In a sprung current collector, an 11.7 mm steel post slides through a 40 mm thick laminate block with a 16 mm hole. Design the bush between them, 320 a year. From the block's front face, the back of the moving shoe normally stands 61 mm ahead and must be stopped when it has come back 15 mm. A coil spring, 22 mm outside and of 1.8 mm wire, surrounds the post between shoe and block and pushes with about 37 N. When the brush is worn, the post's 19 mm hexagon head must land on the block's rear face. The guide gets a little oil, and there is metal dust.

One turned brass piece can guide the post, seat the spring and stop the shoe. Free-cutting brass runs well on steel with little oil and turns quickly from bar.

The rear 39 mm is pressed into the block with 0.08 mm of interference. It ends 1 mm short of the rear face, so the post's head strikes the block and can't drive the bush out. A cap 26 mm across and 3 mm thick lies against the front face. The spring bears on it and so holds the bush in place.

Ahead of the cap a 16 mm tube runs inside the spring, whose inside is 18.4 mm, and keeps it straight. The tube ends 46 mm from the block, where it stops the shoe after 15 mm. The 12 mm bore leaves the post 0.3 mm of play over 85 mm of guidance.

The part in build123d (millimetres):

```python
"""Guide bush."""

import math
from build123d import *

BUSH_PRESS = 0.08
TREAD_D = 300
BLOCK_H = 40
BLOCK_V = 265
BRUSH_V = TREAD_D / 2
BRUSH_H = 38
SHOE_H = 34
SHOE_SLOT = 18
SHOE_V = BRUSH_V + BRUSH_H - SHOE_SLOT
SHOE_BACK = SHOE_V + SHOE_H
GUIDE_D = 12
GUIDE_OD = 16
GUIDE_CAP_D = 26
GUIDE_CAP_T = 3
BRUSH_LIFT = 15


def stepped(start, steps, edge=0.5, inside=False):
    """The (r, z) outline of a shaft or a bore from its steps (diameter, end), every outside corner chamfered."""
    way, points = (1 if inside else -1), []
    for k, (d, end) in enumerate(steps):
        r = d / 2
        drop = [way * (steps[j][0] - d) / 2 if 0 <= j < len(steps) else 2 * edge for j in (k - 1, k + 1)]
        first, last = (min(edge, max(v, 0)) if v > 0.2 else 0 for v in drop)
        points += [(r + way * first, start), (r, start + first), (r, end - last), (r + way * last, end)]
        start = end
    return [p for p, q in zip(points, [None, *points]) if q is None or math.dist(p, q) > 1e-6]


def half_section(outside, inside=None):
    """The face between two (r, z) outlines that run the same way, to be revolved about z."""
    inside = inside or [(0, outside[0][1]), (0, outside[-1][1])]
    with BuildSketch(Plane.XZ) as section:
        with BuildLine():
            Polyline(*outside, *inside[::-1], close=True)
        make_face()
    return section.sketch


GUIDE_FOOT, GUIDE_TOP = SHOE_BACK + BRUSH_LIFT - BLOCK_V, BLOCK_H - 1
GUIDE_OUTSIDE = stepped(GUIDE_FOOT, [(GUIDE_OD, -GUIDE_CAP_T), (GUIDE_CAP_D, 0), (GUIDE_OD + BUSH_PRESS, GUIDE_TOP)])
GUIDE_INSIDE = [(GUIDE_D / 2, GUIDE_FOOT), (GUIDE_D / 2, GUIDE_TOP)]
outside = GUIDE_OUTSIDE
inside = GUIDE_INSIDE

with BuildPart() as piece:
    revolve(half_section(outside, inside), Axis.Z)

result = piece.part
```
